A robot's camera mast lifts out for transport. This part guides and locks it at the top of its base. Datum: the mast's axis and the top of the base.

- Base below: aluminium box section, 120 mm square, 5 mm wall; the part stays on it for good.
- Mast column: 76 mm square, corners of 3 mm radius. Its foot is held separately, 60 mm below the datum.
- Two stay tubes, 16 mm in diameter, come down at x = ±49 and lift out with the column. They need about 12 mm of guidance.
- The column must be locked and released by hand, without tools.
- Side load from the column: 0.6 kN on stairs, 1.8 kN in a jolt.
- A flat rubber seal, 125 × 96 mm, is glued on top.
- Rain and dust; 50 a year.

A square column needs a square hole with enough length to guide it. I mill the part from a 6061 block, 126 × 120 × 36 mm, which can be welded to the base.

The opening is 76.4 mm square, so the column slides with 0.2 mm a side. A cutter can't leave sharp corners, so an 11 mm relief is drilled in each one; the seal on top covers them. The reliefs leave 61 mm of flat on each side, and a column with play leans on the edge of the opening. Even in a jolt, 1.8 kN on a strip 61 mm wide and 5 mm high is about 6 MPa, which 6061 bears easily.

The stays enter 16.5 mm blind holes, 15 mm deep. The block is 6 mm wider than the base because of them: that leaves 5.7 mm of metal outside each hole, where flush sides would leave 2.7.

One threaded M8 hole goes through the rear wall, 22 mm above the datum, for a star knob that presses on the column. The wall is 21.8 mm thick there, which gives a long thread for a screw that is used often.

The model, in CadQuery:

```python
"""Mast socket."""

import cadquery as cq

MAST_W = 76
MAST_BASE_W = 120
SOCKET_H = 36
ROD_D = 16
ROD_X = 49

RODS = [(-ROD_X, 0), (ROD_X, 0)]

SOCKET_KNOB = (24, MAST_BASE_W / 2, 22)

body = (
    cq.Workplane("XY")
    .rect(MAST_BASE_W + 6, MAST_BASE_W)
    .extrude(SOCKET_H)
    .edges("|Z")
    .fillet(4)
)

mast_seat = (
    cq.Workplane("XY")
    .rect(MAST_W + 0.4, MAST_W + 0.4)
    .extrude(SOCKET_H)
)

body = (
    body.cut(mast_seat)
    .faces(">Z")
    .workplane(origin=(0, 0, 0))
    .rect(MAST_W - 6, MAST_W - 6, forConstruction=True)
    .vertices()
    .hole(11)  # corner reliefs
    .faces(">Z")
    .workplane(origin=(0, 0, 0))
    .pushPoints(RODS)
    .hole(ROD_D + 0.5, 15)
)

knob_hole = cq.Workplane("XZ", origin=SOCKET_KNOB).circle(8 / 2).extrude(24)

result = body.cut(knob_hole)
```
